A strain wave gear turns a robot's tool flange. This part joins the wrist housing to the output bearing's cap and surrounds the gear. Datum: the housing's face, z toward the tool.

- Gear ring: 50 mm, z −3 to 3, to be clamped here. The housing has six M3 threads behind it on a 44 mm circle, from 0°.
- Cup: works oval near its mouth and needs 38 mm up to z 15. Its closed end stays round, 35.2 mm, up to z 21.5.
- A 30 mm hub turns beyond that.
- Bearing: split outer ring, 41 mm, from z 24.5. This part must press on it.
- Cap: 41 mm bore, 53 mm outside, its face at z 21.9, on a gasket that fills the joint from z 21.5; twelve M2.5 screws on a 47 mm circle, from 15°.
- Seal the housing joint with a 51 x 1 O-ring.

Tilting moment 43 N m at peak. Grease inside. 150 a year.

Everything here is concentric, so it is turned from 6061-T6, then drilled, tapped and painted.

The 50 mm bore centres the gear ring. The nose stops 0.1 mm short of the housing, so its screws clamp the ring and not the housing's face. The O-ring lies in a step outside that bore.

The six M3 heads need 6 mm counterbores, which reach in to a radius of 19 mm. That is exactly the wall of the 38 mm room, so the room can't run on beside them. From z 15.5 the bore narrows to 36.4 mm, where the cup is round. This leaves 0.8 mm of wall and 0.6 mm round the cup.

A 41 mm spigot, 3 mm long, centres the cap and presses on the bearing's outer ring.

At 43 N m the most loaded M3 sees 4 x 43 / (6 x 0.044) = 650 N, which is little for it.

The model, in CadQuery:

```python
"""Wrist nose. z = 0 is the wrist's centre, 37.5 mm behind the housing's face; z runs toward the tool."""

import math
import cadquery as cq

PITCH = {2.5: 0.45, 3: 0.5, 4: 0.7, 5: 0.8, 6: 1}  # ISO 261
CLEARANCE = {2.5: 2.7, 3: 3.4, 4: 4.5, 5: 5.5, 6: 6.6, 10: 11}  # ISO 273
SNUG = 0.008  # off the spigot that centres the cap
CLAMP_GAP = 0.1  # left open where screws clamp a ring
DRILL_POINT = 140

CUP_OD, CUP_WIDTH, CUP_PCD, CUP_N, CUP_DEPTH, CUP_ROOM = 50, 6, 44, 6, 18.5, 38
BEARING_OD = 41

TILT_DROP = 37.5
NOSE_D, NOSE_TOP_D = 53, 56
J6_SEAT = TILT_DROP + CUP_WIDTH / 2
J6_OUT = J6_SEAT + CUP_DEPTH
HUB_T = 3
J6_BEARING = J6_OUT + HUB_T
CAP_PCD = 47
CAP_SCREWS = 12
NOSE_SPIGOT, NOSE_SHOULDER_D = 3, 35.5
NOSE_END = J6_BEARING - NOSE_SPIGOT
NOSE_TAPER_END = 46
NOSE_SCREW_SEAT = 54
NOSE_GLAND = 53.2
NOSE_GLAND_DEPTH = 0.7

NOSE_TOP = TILT_DROP + CLAMP_GAP
NOSE_STEP = NOSE_SCREW_SEAT - 1  # beside the screws' heads the bore narrows round the cup's closed end, which stays round
NOSE_COUNTERBORE, NOSE_WAIST = 6, 36.4

EDGE = 0.3
GLAND_EDGE = 0.4 * NOSE_GLAND_DEPTH
SHOULDER_EDGE = 0.4 * (NOSE_WAIST - NOSE_SHOULDER_D) / 2
TAPER = math.atan2((NOSE_TOP_D - NOSE_D) / 2, NOSE_TAPER_END - NOSE_TOP)
SPIGOT_R = (BEARING_OD - SNUG) / 2
GLAND_END = NOSE_TOP + NOSE_GLAND_DEPTH
SHOULDER = J6_OUT + 0.5

# (radius, z), with each outer corner chamfered
outer = [
    (NOSE_TOP_D / 2 - EDGE, NOSE_TOP),
    (NOSE_TOP_D / 2 - EDGE * math.sin(TAPER), NOSE_TOP + EDGE * math.cos(TAPER)),
    (NOSE_D / 2, NOSE_TAPER_END),
    (NOSE_D / 2, NOSE_END - EDGE),
    (NOSE_D / 2 - EDGE, NOSE_END),
    (SPIGOT_R, NOSE_END),
    (SPIGOT_R, J6_BEARING - EDGE),
    (SPIGOT_R - EDGE, J6_BEARING),
]
inner = [
    (NOSE_GLAND / 2 + GLAND_EDGE, NOSE_TOP),
    (NOSE_GLAND / 2, NOSE_TOP + GLAND_EDGE),
    (NOSE_GLAND / 2, GLAND_END),
    (CUP_OD / 2 + EDGE, GLAND_END),
    (CUP_OD / 2, GLAND_END + EDGE),
    (CUP_OD / 2, J6_SEAT),
    (CUP_ROOM / 2 + EDGE, J6_SEAT),
    (CUP_ROOM / 2, J6_SEAT + EDGE),
    (CUP_ROOM / 2, NOSE_STEP),
    (NOSE_WAIST / 2 + EDGE, NOSE_STEP),
    (NOSE_WAIST / 2, NOSE_STEP + EDGE),
    (NOSE_WAIST / 2, SHOULDER),
    (NOSE_SHOULDER_D / 2 + SHOULDER_EDGE, SHOULDER),
    (NOSE_SHOULDER_D / 2, SHOULDER + SHOULDER_EDGE),
    (NOSE_SHOULDER_D / 2, J6_BEARING - EDGE),
    (NOSE_SHOULDER_D / 2 + EDGE, J6_BEARING),
]
nose = cq.Workplane("XZ").polyline(outer + inner[::-1]).close().revolve(360, (0, 0, 0), (0, 1, 0))

# the cup's screws
nose = (
    nose.copyWorkplane(cq.Workplane("XY", origin=(0, 0, J6_BEARING)))
    .polarArray(CUP_PCD / 2, 0, 360, CUP_N)
    .cboreHole(CLEARANCE[3], NOSE_COUNTERBORE, J6_BEARING - NOSE_SCREW_SEAT, depth=J6_BEARING - J6_SEAT)
)

# the cap's taps; threads are plain, at their major diameter
TAP_D, TAP_DEPTH = 2.5, 6.5
pilot_r = (TAP_D - PITCH[TAP_D]) / 2
pilot_depth = TAP_DEPTH + 2 * PITCH[TAP_D]
point = pilot_r / math.tan(math.radians(DRILL_POINT / 2))
tap = (
    cq.Workplane("XZ")
    .polyline([
        (0, 0),
        (TAP_D / 2, 0),
        (TAP_D / 2, -TAP_DEPTH),
        (pilot_r, -TAP_DEPTH),
        (pilot_r, -pilot_depth),
        (0, -pilot_depth - point),
    ])
    .close()
    .revolve(360, (0, 0, 0), (0, 1, 0))
    .val()
)
taps = (
    cq.Workplane("XY", origin=(0, 0, NOSE_END))
    .polarArray(CAP_PCD / 2, 15, 360, CAP_SCREWS)
    .eachpoint(lambda loc: tap.moved(loc))
)

result = nose.cut(taps)
```
